A robot's top cover is lifted off for service and must drop back into place by feel. It rests on four supports that stand on the deck below; this is one of them.

- Deck: 4.76 mm thick, with a countersunk hole for an M4 × 12 screw from underneath.
- Under the cover is a steel fitting, 1.5 mm thick, its underside 146 mm above the deck.
- The fitting has an 8 mm hole with a soft rubber grommet: 5 mm bore, 5.5 mm long over all, its lower lip 2 mm below the fitting.
- The cover must snap on and pull off by hand. Screws elsewhere lock it.
- Load: up to 200 N straight down, if a person's lean lands on one support.
- Leads and an air duct pass close by, so it should be slim.
- 600 a year.

The pillar is a slim column with a snap on top, so it is a length of 10 mm aluminium bar with one end turned and the other tapped.

The grommet's lower lip hangs 2 mm under the fitting, so the shoulder is at 144 mm. As a free-standing column of that length, 10 mm bar would buckle only at about π² × 69,000 × 491/(4 × 144²) = 4,000 N, far above 200.

The stud is 5 mm across for 5.6 mm, just longer than the grommet. Above that it swells to 6.4 mm, and the rubber has to stretch over this bead, which gives the snap. From there it tapers to 3.6 mm at the tip, so the cover finds its place without being aimed exactly.

The M4 thread at the foot is 14 mm deep. The screw reaches about 7 mm into it, nearly twice its own diameter, and can't bottom.

CAD program (OpenSCAD, mm):

```openscad
// Cover pillar. Screwed to the fan deck; its stud snaps into a grommet under the top cover.

$fn = 96;

HEAD_FLOOR = 765;
PILLAR_D = 10;
PILLAR_TAP = 14;
PILLAR_TOP = 911;
PILLAR_L = PILLAR_TOP - 2 - HEAD_FLOOR;
STUD = [[5, 0], [5, 5.6], [6.4, 6.5], [6.4, 7], [3.6, 9.5]];  // diameter, height above the shoulder

stud = [for (p = STUD) [p[0] / 2, PILLAR_L + p[1]]];

module pillar() {
    difference() {
        rotate_extrude()
            polygon(concat(
                [[0, 0], [PILLAR_D / 2, 0], [PILLAR_D / 2, PILLAR_L]],
                stud,
                [[0, stud[len(stud) - 1][1]]]
            ));
        cylinder(d = 4, h = 2 * PILLAR_TAP, center = true);
    }
}

pillar();
```
